The tilt drive of a one-tonne welding positioner needs a pinion that takes 590 N m from a worm reducer, and 1,130 N m at a stall, to a toothed sector of module 6, 20° pressure angle, 120 teeth to the full circle and profile shift −0.3, on centres of 405 mm. Measured outward from the reducer's mounting face, the reducer's hollow shaft (42 mm bore, 12 × 8 × 110 mm key) runs from −150 to +5 mm, the sector's face from 26 to 76 mm, and the 50 mm bore of an outer bearing from 106 to 158 mm. The pinion must go in from outside through a 110.2 mm hole; it turns slowly in open grease among dust, and 60 are needed a year.

The centres settle the tooth count: 2 × 405/6 − 120 = 15. Unshifted, 15 teeth would be undercut, so the profile is shifted by +0.3, which matches the sector's −0.3. The tips measure 105.6 mm and pass the 110.2 mm hole.

Pinion and shaft are one piece of 42CrMo4, turned, hobbed and induction hardened at the teeth. The teeth are 56 mm wide and overlap the sector by 3 mm at each side. They carry 590/0.045 = 13.1 kN.

A 41.97 mm shank fills the reducer's bore. Its 5 mm deep keyway leaves a 37 mm core, which in torsion sees 590,000/9,950 = 59 MPa, and about 114 at a stall. A 55 mm shoulder bears on the hollow shaft, and an M16 thread in the end pulls it tight. The far end is a 49.98 mm journal. Both seats are ground in one holding, so the teeth run true between reducer and bearing.

The model, in CadQuery:

```python
"""Tilt pinion."""

import math
import cadquery as cq

PRESSURE_ANGLE, HOB_CORNER, BACKLASH = 20, 0.2, 0.12  # the hob's corner in modules; thinning of each gear's teeth
TILT_MODULE = 6
TILT_PINION_TEETH = 15
TILT_SHIFT = 0.3
TILT_TEETH_Z = (23, 79)
JOURNAL_D = 50
JOURNAL_END = 158
TILT_BOX = dict(wide=145, bore=42, key=(12, 110))
SLEEVE_OUT = 5
KEY_DEEP = 5
PITCH = {12: 1.75, 16: 2}


def polar(r, angle):
    return r * math.cos(math.radians(angle)), r * math.sin(math.radians(angle))


def tip_radius(module, teeth, shift=0):
    return module * (teeth / 2 + 1 + shift)


def stepped(z, steps, edge=1):
    """(radius, z) points along a row of (diameter, end) steps that starts at z. Outer corners are chamfered by edge."""
    r = steps[0][0] / 2
    points = [(r - edge, z), (r, z + edge)]
    for (d, end), (onward, _) in zip(steps, steps[1:]):
        a, b = d / 2, onward / 2
        points += [(a, end), (b - edge, end), (b, end + edge)] if b > a else [(a, end - edge), (a - edge, end), (b, end)]
    r, end = steps[-1][0] / 2, steps[-1][1]
    return points + [(r, end - edge), (r - edge, end)]


def tooth_gap(module, teeth, shift, z, length):
    """A gap of a hobbed spur gear, on +x from height z: involute flanks, and the fillet that the hob's corner rolls out."""
    alpha, pitch, corner = math.radians(PRESSURE_ANGLE), module * teeth / 2, HOB_CORNER * module
    base, root, tip = pitch * math.cos(alpha), pitch - module * (1.25 - shift), tip_radius(module, teeth, shift) + 0.3
    deep = pitch - root - corner
    aside = math.pi * module / 4 + BACKLASH / 2 - (1.25 * module - corner) * math.tan(alpha) - corner / math.cos(alpha)
    foot = []
    for t in ((math.pi / 2 - alpha) * k / 5 for k in range(6)):
        x, y = root + corner * (1 - math.cos(t)), deep * math.tan(t) + corner * math.sin(t)
        foot.append(polar(math.hypot(x, y), math.degrees(math.atan2(y, x) + (aside - deep * math.tan(t)) / pitch)))
    at_base = (module * (math.pi / 2 - 2 * shift * math.tan(alpha)) + BACKLASH) / (2 * pitch) - math.tan(alpha) + alpha
    low, high = (math.sqrt((r / base) ** 2 - 1) for r in (math.hypot(*foot[-1]), tip))
    flank = foot[-1:] + [polar(base * math.hypot(1, u), math.degrees(at_base + u - math.atan(u))) for u in (low + (high - low) * math.sqrt(k / 6) for k in range(1, 7))]
    other_foot, other_flank = ([(x, -y) for x, y in reversed(points)] for points in (foot, flank))
    return (
        cq.Workplane("XY", origin=(0, 0, z))
        .moveTo(*foot[0])
        .spline(foot[1:], includeCurrent=True)
        .spline(flank[1:], includeCurrent=True)
        .threePointArc((tip, 0), other_flank[0])
        .spline(other_flank[1:], includeCurrent=True)
        .spline(other_foot[1:], includeCurrent=True)
        .threePointArc((root, 0), foot[0])
        .close()
        .extrude(length)
    )


END_THREAD = {12: (26, 32), 16: (32, 38)}  # in the pinion shafts: thread and drilled depth
box = TILT_BOX
module = TILT_MODULE
teeth = TILT_PINION_TEETH
shift = TILT_SHIFT
span = TILT_TEETH_Z
thread = 16

end = -box["wide"] - 3
profile = stepped(end, [(box["bore"] - 0.03, SLEEVE_OUT), (55, span[0]), (2 * tip_radius(module, teeth, shift), span[1]),
                        (60, 104), (JOURNAL_D - 0.02, JOURNAL_END)])
shaft = (
    cq.Workplane("XZ")
    .polyline(profile + [(0, JOURNAL_END), (0, end)])
    .close()
    .revolve(360, (0, 0, 0), (0, 1, 0))
)

gap = tooth_gap(module, teeth, shift, span[0], span[1] - span[0]).val()
gaps = cq.Workplane("XY").polarArray(0, 180 / teeth, 360, teeth).eachpoint(lambda loc: gap.moved(loc))
shaft = shaft.cut(gaps)

keyway = (
    cq.Workplane("YZ", origin=(box["bore"] / 2 - KEY_DEEP, 0, -box["wide"] / 2 + 15))
    .slot2D(box["key"][1], box["key"][0], 90)
    .extrude(KEY_DEEP)
)
shaft = shaft.cut(keyway)

shaft_end = cq.Workplane("XY", origin=(0, 0, end))
shaft = shaft.cut(shaft_end.circle(thread / 2).extrude(END_THREAD[thread][0]))
shaft = shaft.cut(shaft_end.circle((thread - PITCH[thread]) / 2).extrude(END_THREAD[thread][1]))

result = shaft
```
